- Covers the right front of a humanoid's lower chest and keeps fingers and cords out of the motors behind. Students must see the wiring through it.
- Datum: the ball under this bone; x to the humanoid's left, y back, z up. This cover lies at negative x.
- The bone is a rounded oval, 214 mm wide, from y = -100 to 60 at z = 36. It narrows by 4 to 5 mm a side at z = 16 and 52.
- Bosses for 2.2 mm screws: (-14, -100, 34) and (-104, 6, 34).
- A strap lies over the cover near (-72, -85, 34). Its four screws pass through to the bone on a grid about 9 mm wide and 24 mm high.
- A muscle's cord, in a soft sleeve 14 mm wide, runs from the pelvis to the chest in front of the strap, near (-71, -98, 34).
- A mirrored cover meets it at x = 0.
- The breastbone hangs in front of the two covers. At z = 34 it is about 40 mm wide, and its back is at y = -122. Two screws at its top hold it.
- Load: a pressing hand. It comes off often.
- One a year.

Students look through this cover and take it off often, so it is a clear resin print with only two screws of its own. One curved panel a year pays for no forming tool. The breastbone hangs about 18 mm in front of the front screw and keeps a screwdriver out, so the breastbone comes off first, by its two screws, and then the strap, by its four. The muscle's cord covers two of the strap's screws and bars the cover's way out, so before the strap is undone the humanoid hangs in its sling, and the cord is let slack and held aside.

The shell follows the bone at a distance of 0.7 mm and is 1.8 mm thick. It runs from the middle of the breast round to the side, between z = 14 and 54. It stops 0.4 mm short of the middle, so the two covers never rub. A panel this long would flex under a hand, so two raised frames, 0.9 mm proud and 1.6 mm wide, stiffen it and leave clear panes inside them.

At each of its own two screws an 8 mm pad, 2.6 mm thick, meets the bone's boss, so tightening does not bend the shell. Four 2.5 mm holes let the strap's screws through. The bone's bosses under these holes stand only 0.3 mm proud, which would leave 0.4 mm open under a plain shell, and tightening the strap would bend it there. So each of the four holes has a pad on the inside, 7 mm wide and 0.4 mm high, that rests on the boss.

The model, in FreeCAD:

```python
"""Right rib cover."""

import math

import FreeCAD as App
import Part
from FreeCAD import Vector

UP = Vector(0, 0, 1)
COVER_T = 1.8
COVER_GAP = 0.7
COVER_RIB = 0.9
RIB_W = 1.6
RIB_STRAP = (-42, 34, 17, 40)
LOWER_CHEST = [(8, -88, 88, -88, 48, 2.4), (16, -102, 102, -97, 57, 2.4), (36, -107, 107, -100, 60, 2.4), (52, -103, 103, -97, 58, 2.4), (60, -95, 95, -91, 53, 2.4)]
ST22_FREE = 2.5
PAD_T = 2.6


def aim(at, z):
    """A place whose z points along z, and whose y leans up."""
    return App.Placement(at, App.Rotation(UP.cross(z), UP, z, "ZYX"))


def peg(d, z0, z1, place):
    return Part.makeCylinder(d / 2, z1 - z0, Vector(0, 0, z0)).transformed(place.toMatrix())


def window(place, width, height, depth=12, radius=3):
    box = Part.makeBox(width, height, depth + 8, Vector(-width / 2, -height / 2, -depth))
    box = box.makeFillet(radius, [e for e in box.Edges if e.BoundBox.ZLength > 1])
    return box.transformed(place.toMatrix())


def rim_point(row, t):
    z, x0, x1, y0, y1, power, mid = row
    c, s = math.cos(t), math.sin(t)
    high = y1 - mid if s > 0 else y0 - mid
    return Vector((x0 + x1) / 2 + (x1 - x0) / 2 * math.copysign(abs(c) ** (2 / power), c),
                  mid + high * (abs(s) ** (2 / power) if abs(s) > 1e-9 else 0), z)


def spline(points, start, end):
    """The cubic spline through the points at parameters 0, 1, 2..., with the given end derivatives."""
    first, last = points[0] + start * (1 / 3), points[-1] - end * (1 / 3)
    inner = [p * 6 for p in points[1:-1]]
    inner[0] = inner[0] - first * 1.5
    inner[-1] = inner[-1] - last * 1.5
    n = len(inner)
    diagonal = [3.5] + [4.0] * (n - 2) + [3.5]
    for k in range(1, n):
        inner[k] = inner[k] - inner[k - 1] * (1 / diagonal[k - 1])
        diagonal[k] -= 1 / diagonal[k - 1]
    inner[-1] = inner[-1] * (1 / diagonal[-1])
    for k in range(n - 2, -1, -1):
        inner[k] = (inner[k] - inner[k + 1]) * (1 / diagonal[k])
    curve = Part.BSplineCurve()
    curve.buildFromPolesMultsKnots([points[0], first, *inner, last, points[-1]],
                                   [4] + [1] * n + [4], [float(k) for k in range(n + 2)], False, 3)
    return curve.toShape()


def section(row):
    """The outline of one row, as two splines that meet on its widest line."""
    edges = []
    for half in (1, -1):
        fine = [rim_point(row, half * k * math.pi / 120) for k in range(121)]
        run = [0]
        for a, b in zip(fine, fine[1:]):
            run.append(run[-1] + (b - a).Length)
        points = [fine[0]]
        for k in range(1, 12):
            s = run[-1] * k / 12
            i = max(j for j in range(120) if run[j] <= s)
            points.append(fine[i] + (fine[i + 1] - fine[i]) * ((s - run[i]) / (run[i + 1] - run[i])))
        points.append(fine[-1])
        pull = Vector(0, half * run[-1] / 12, 0)
        edges.append(spline(points, pull, pull * -1))
    return Part.Wire(edges)


def even(rows):
    """Rows at even steps, on curves that pass through the given ones and never overshoot them."""
    flat = [(*r, (r[3] + r[4]) / 2) for r in rows]
    steps = [math.hypot(b[0] - a[0], max(abs(v - u) for u, v in zip(a[1:5], b[1:5]))) for a, b in zip(flat, flat[1:])]
    rates = [[(v - u) / h for u, v in zip(a, b)] for a, b, h in zip(flat, flat[1:], steps)]
    slopes = [rates[0], *([2 * p * q / (p + q) if p * q > 0 else 0 for p, q in zip(a, b)] for a, b in zip(rates, rates[1:])), rates[-1]]
    out, count = [], min(max(round(sum(steps) / 11), 12), 26)
    for i in range(count):
        s, k = i * sum(steps) / (count - 1), 0
        while k < len(steps) - 1 and s > steps[k]:
            s, k = s - steps[k], k + 1
        t, h = s / steps[k], steps[k]
        out.append(tuple((1 + 2 * t) * (1 - t) ** 2 * a + t * (1 - t) ** 2 * h * p + t * t * (3 - 2 * t) * b + t * t * (t - 1) * h * q
                         for a, b, p, q in zip(flat[k], flat[k + 1], slopes[k], slopes[k + 1])))
    return out


def grown(rows, by):
    """The rows moved out (or in) along the skin's normal."""
    out = []
    for k, row in enumerate(rows):
        below, above = rows[max(k - 1, 0)], rows[min(k + 1, len(rows) - 1)]
        leans = [math.atan2((above[i] - below[i]) * (-1) ** i, above[0] - below[0]) for i in range(1, 5)]
        rise = -by * sum(map(math.sin, leans)) / 4
        new = (row[0] + rise, *(row[i] + (-1) ** i * (by + rise * math.sin(a)) / math.cos(a) for i, a in zip(range(1, 5), leans)), *row[5:])
        if min(new[2] - new[1], 2 * (new[4] - new[6]), 2 * (new[6] - new[3])) > 4 and (not out or new[0] > out[-1][0] + 0.5):
            out.append(new)
    return out


def skin(rows, grow):
    """The smooth solid parallel to the one through the rows."""
    return Part.makeLoft([section(row) for row in grown(even(rows), grow)], True, False, False, 8)


def on_skin(rows, z, angle, out=0):
    """The place on a skin at that height and angle: z is its normal, y points up."""
    dense = even(rows)

    def surface(z, angle):
        k = min(max(sum(r[0] <= z for r in dense) - 1, 0), len(dense) - 2)
        share = (z - dense[k][0]) / (dense[k + 1][0] - dense[k][0])
        _, x0, x1, y0, y1, power, mid = (a + (b - a) * share for a, b in zip(dense[k], dense[k + 1]))
        c, s = math.cos(math.radians(angle)), math.sin(math.radians(angle))
        high = y1 - mid if s > 0 else mid - y0
        r = (abs(2 * c / (x1 - x0)) ** power + abs(s / high) ** power) ** (-1 / power)
        return Vector((x0 + x1) / 2 + r * c, mid + r * s, z)

    normal = (surface(z, angle + 2) - surface(z, angle - 2)).cross(surface(z + 2, angle) - surface(z - 2, angle))
    normal.normalize()
    return aim(surface(z, angle) + normal * out, normal)


def pane(place, width, height, radius=6):
    """The rib round a pane."""
    inner = place * App.Placement(Vector(0, 0, 1), App.Rotation())
    return window(place, width, height, 16, radius).cut(window(inner, width - 2 * RIB_W, height - 2 * RIB_W, 18, radius - RIB_W))


def screws_on(rows, *spots, out=0.35):
    return [on_skin(rows, z, angle, out) for z, angle in spots]


COVER_SCREWS = {
    "Rib cover": screws_on(LOWER_CHEST, (34, -80), (34, 14)),
    "Rib strap": screws_on(LOWER_CHEST, *((z, RIB_STRAP[0] + a) for z in (22, 46) for a in (-2.6, 2.6)), out=COVER_GAP + COVER_T + 0.3)}


def make_left_rib_cover():
    region = Part.makeBox(129.6, 148, 40, Vector(0.4, -130, 14))
    region = region.makeFillet(5, [e for e in region.Edges if e.BoundBox.XLength > 1])

    cover = skin(LOWER_CHEST, COVER_GAP + COVER_T)
    rib_skin = skin(LOWER_CHEST, COVER_GAP + COVER_T + COVER_RIB)
    for a, w in ((-61, 36), (-15, 56)):
        cover = cover.fuse(rib_skin.common(pane(on_skin(LOWER_CHEST, 34, a), w, 30, 4)))
    cover = cover.common(region).cut(skin(LOWER_CHEST, COVER_GAP))

    pads = [peg(8, 0, PAD_T, p) for p in COVER_SCREWS["Rib cover"]]
    pads += [peg(7, -COVER_GAP - COVER_T, -COVER_T / 2, p) for p in COVER_SCREWS["Rib strap"]]  # from the bone's bosses into the shell, so that the strap's screws don't bend it
    holes = [peg(ST22_FREE, -1, 4, p) for p in COVER_SCREWS["Rib cover"]]
    holes += [peg(ST22_FREE, -5, 1, p) for p in COVER_SCREWS["Rib strap"]]
    return cover.fuse(pads).removeSplitter().cut(holes)


result = make_left_rib_cover().mirror(Vector(0, 0, 0), Vector(1, 0, 0))
Part.show(result)
```
